A robot wrist's size 11 strain wave set must be held in line with the bearings below it, against 25 N m momentarily. From the bearing housing's top face (height 0, angles from the arm's outward direction) there are a 36 mm centring spigot 2 mm high and four M3 screws on 46 mm at 45°; an 18 x 26 x 4 mm shaft seal at about 14 to 18, and under it, up to 13, the shaft's collar, locknut and 34 mm switch flag, which turn with it; the reducer's ring, 40 x 5 mm with six M2.5 screws on 35 mm, at 39.2, its 28 mm cup reaching down to 22; and a motor adapter with a 40 x 4 mm spigot on top. At 270° stands a switch 16 mm wide and 11 high, from 14.2 mm out; at 180° cables rise from 19.8 mm out; at 90° an M4 earthing brush reaches the shaft at height 4. A can of 55 mm bore covers it all; 200 a year, clean room.

Alignment is the main demand. The barrel and the 40 mm seat for the reducer's ring are turned together, and the 36 mm pilot bore is then finished in a collet on that barrel. Aluminium 6061-T6 is strong enough: the torque leaves through four M3 screws on the 46 mm circle, at 25 / (4 x 0.023) = 270 N each.

The barrel is 44 mm across, on a 52 mm foot that takes the M3 threads and fits inside the can. Its recess is 8.8 mm deep, while ring and spigot measure 9, so the adapter's screws clamp the ring before the flanges meet. Below, a 30 mm bore clears the cup by about 1 mm all round, and a web holds the seal.

The foot is cut away where neighbours need room: a 17 mm window for the switch, a flat 19.5 mm from the axis for the cables, and another at 25 mm where the brush screws in.

The model, in FreeCAD:

```python
"""Wrist reducer housing."""

import math
import FreeCAD as App
import Part
from FreeCAD import Vector

PITCH = {2: 0.4, 2.5: 0.45, 3: 0.5, 4: 0.7, 5: 0.8, 6: 1}
NIP = 0.2  # stays open under a flange, so that its screws clamp the ring and not the housing
LEAD = 0.5  # lead-in chamfers
EDGE = 0.3  # broken edges


def polar(radius, angle):
    return radius * math.cos(math.radians(angle)), radius * math.sin(math.radians(angle))


def circle_of(diameter, count, first=0):
    return [polar(diameter / 2, first + 360 * k / count) for k in range(count)]


class Gear:
    """Strain wave cup set; z = 0 is the seat of its circular spline."""

    def __init__(self, od, width, pcd, screw, cup, pitch_d):
        self.od = od
        self.width = width
        self.pcd = pcd
        self.screw = screw
        self.cup = cup  # from the seat down to the output face
        self.pitch_d = pitch_d


GEAR_11 = Gear(od=40, width=5, pcd=35, screw=2.5, cup=17.2, pitch_d=27.94)
ADAPTER_SPIGOT = 4
CUP_ROOM = 1  # round the flexspline, and over its rim
SEAL_SUNK = 0.3
SWITCH_DROP = 2.5
SWITCH_JAW = 2.5
SWITCH_SLOT = 3.5
SWITCH_FOOT = 16
SWITCH_H = SWITCH_DROP + 2 * SWITCH_JAW + SWITCH_SLOT
WINDOW_W, WINDOW_H = SWITCH_FOOT + 1, SWITCH_H + 0.5
WRIST_FLANGE_T = 7
WRIST_SPIGOT = 36
WRIST_PCD = 46
WRIST_SCREWS = circle_of(WRIST_PCD, 4, 45)
BRUSH_AT, BRUSH_Z, BRUSH_SEAT = 90, 11, 25  # the earthing brush runs on the collar, shut in between the upper bearing and the seal
BRUSH_THREAD = 4
BRUSH_THREAD_L = 7
SHAFT_NECK = 18
SHAFT_L = 29
WRIST_SWITCH_AT = 270
BARREL_FOOT, BARREL_FOOT_T, BARREL_D, BARREL_ROOM, BARREL_FLAT, BARREL_LIP = 52, 10, 44, 14, 19.5, 21
WRIST_SEAL = (SHAFT_NECK, 26, 4)
WRIST_SEAT = SHAFT_L + GEAR_11.cup
TAPPED = {"spline 11": 8, "barrel": 6.5}


def above(z, points=((0, 0),)):
    """Places on a face that looks toward +z, each with its drilling direction."""
    return [(Vector(x, y, z), Vector(0, 0, -1)) for x, y in points]


def below(z, points=((0, 0),)):
    return [(Vector(x, y, z), Vector(0, 0, 1)) for x, y in points]


def radial(radius, z, *angles):
    """Places on a round face, drilled toward the axis."""
    return [(Vector(x, y, z), Vector(-x, -y, 0)) for x, y in (polar(radius, angle) for angle in angles)]


def drill_depth(d, depth):
    """The core hole under a blind thread."""
    return depth + 2 * PITCH[d]


def drilled(shape, places, d, depth):
    return shape.cut([Part.makeCylinder(d / 2, depth, point, way) for point, way in places])


def tapped(shape, places, d, depth):
    shape = drilled(shape, places, d, depth)
    return drilled(shape, places, d - PITCH[d], drill_depth(d, depth))


def half_section(points):
    """A turned piece's section from (diameter, z) corners; a third number chamfers that corner."""
    corners = [Vector(d / 2, 0, z) for d, z in chamfered(points)]
    return Part.Face(Part.makePolygon(corners + corners[:1]))


def chamfered(points):
    out = []
    for k, (d, z, *size) in enumerate(points):
        if not size:
            out.append((d, z))
            continue
        for other in (points[k - 1], points[(k + 1) % len(points)]):
            way = Vector((other[0] - d) / 2, other[1] - z, 0).normalize() * size[0]
            out.append((d + 2 * way.x, z + way.y))
    return out


def notch(radius, width, angle, height):
    """Open to the outside from that radius on."""
    box = Part.makeBox(30, width, height, Vector(radius, -width / 2, 0))
    return box.rotated(Vector(0, 0, 0), Vector(0, 0, 1), angle)


def cup_bore(gear):
    return round(gear.pitch_d + 2 * CUP_ROOM)


def spline_screws(gear):
    return circle_of(gear.pcd, 6, 30)


BARREL_SEAT = WRIST_SEAT - WRIST_FLANGE_T
BARREL_TOP, BARREL_WEB = BARREL_SEAT + GEAR_11.width + ADAPTER_SPIGOT - NIP, BARREL_ROOM + SEAL_SUNK + WRIST_SEAL[2]
WRIST_BARREL = [(WRIST_SPIGOT, 0, EDGE), (BARREL_FOOT, 0, EDGE), (BARREL_FOOT, BARREL_FOOT_T, EDGE), (BARREL_D, BARREL_FOOT_T), (BARREL_D, BARREL_TOP, EDGE), (GEAR_11.od, BARREL_TOP, LEAD),
                (GEAR_11.od, BARREL_SEAT), (cup_bore(GEAR_11), BARREL_SEAT, EDGE), (cup_bore(GEAR_11), BARREL_WEB + 2), (BARREL_LIP, BARREL_WEB + 2), (BARREL_LIP, BARREL_WEB),
                (WRIST_SEAL[1], BARREL_WEB), (WRIST_SEAL[1], BARREL_ROOM, LEAD), (WRIST_SPIGOT, BARREL_ROOM)]
BRUSH_HOLE = radial(BRUSH_SEAT, BRUSH_Z - WRIST_FLANGE_T, BRUSH_AT)

barrel = half_section(WRIST_BARREL).revolve(Vector(0, 0, 0), Vector(0, 0, 1), 360)
barrel = barrel.cut(notch(WRIST_SEAL[1] / 2, WINDOW_W, WRIST_SWITCH_AT, WINDOW_H))
barrel = barrel.cut(notch(BARREL_FLAT, BARREL_FOOT, 180, WINDOW_H))  # the cables pass here
barrel = barrel.cut(notch(BRUSH_SEAT, BARREL_FOOT, BRUSH_AT, BARREL_FOOT_T))
barrel = drilled(barrel, BRUSH_HOLE, BRUSH_THREAD, BRUSH_THREAD_L + 1)  # M4
barrel = tapped(barrel, below(0, WRIST_SCREWS), 3, TAPPED["barrel"])
barrel = tapped(barrel, above(BARREL_SEAT, spline_screws(GEAR_11)), GEAR_11.screw, TAPPED["spline 11"])

result = barrel.removeSplitter()
Part.show(result)
```
